- Four of these hold a hydraulic cylinder together: they clamp its barrel between head and cap. The cylinder tilts a melting furnace and must not open under load.
- Bore 140, relief valve at 80 bar: 15,394 mm² x 8 MPa = 123 kN, or 30.8 kN per rod.
- Stress at relief pressure: no more than a third of yield.
- Datum: the head's upper face. The barrel stands on it and is 1,407 long. The cap on top is 35 thick, with holes of 17.
- The head has blind M16 holes with 30 of usable thread.
- The holes lie on a square of 140. The barrel is 160 across, so its surface is 19 from each rod's axis.
- Place: behind the furnace's rear wall; warm, dusty, splashes of oil.
- 80 rods a year.

At relief the oil pulls on each rod with 30.8 kN. So that the barrel stays clamped, each nut is tightened to 33 kN, about two thirds of a turn past snug, crosswise and in steps. The barrel is far stiffer than the rods, so they take up only a seventh of the oil's pull, 4.4 kN, and each carries 37.4 kN at relief. The thread is its weakest section. M16 has 157 mm², so the stress at relief is 238 MPa. S355 would be at two thirds of its yield. Tempered 42CrMo4 bar of this size yields at 750 MPa or more and stays under a third.

- **16 mm bright bar, full diameter throughout:** it passes the cap's 17 mm holes and leaves 11 mm to the barrel. Only chamfers and threads are cut, on a long lathe.
- **Length 1,488:** 26 in the head, 1,407 beside the barrel, 35 in the cap and 20 above it for an M16 nut, which is 14.8 high.
- **26 mm in the head** is 1.6 times the diameter, and stops short of the thread's end.
- **35 mm of thread at each end:** at the top it runs 15 mm down into the cap, so the nut clamps before it runs out of thread.

The part in CadQuery (millimetres):

```python
"""Tie rod, upright; z = 0 is its lower end, 26 below the head's upper face."""

import cadquery as cq

CAP_T = 35
TIE_D = 16
TIE_DEEP = 26
BARREL_L = 1407
THREAD_START = 1.5

TIE_L = TIE_DEEP + BARREL_L + CAP_T + 20

result = (
    cq.Workplane("XY")
    .circle(TIE_D / 2)
    .extrude(TIE_L)
    .faces("<Z or >Z")
    .edges()
    .chamfer(THREAD_START)
)
```
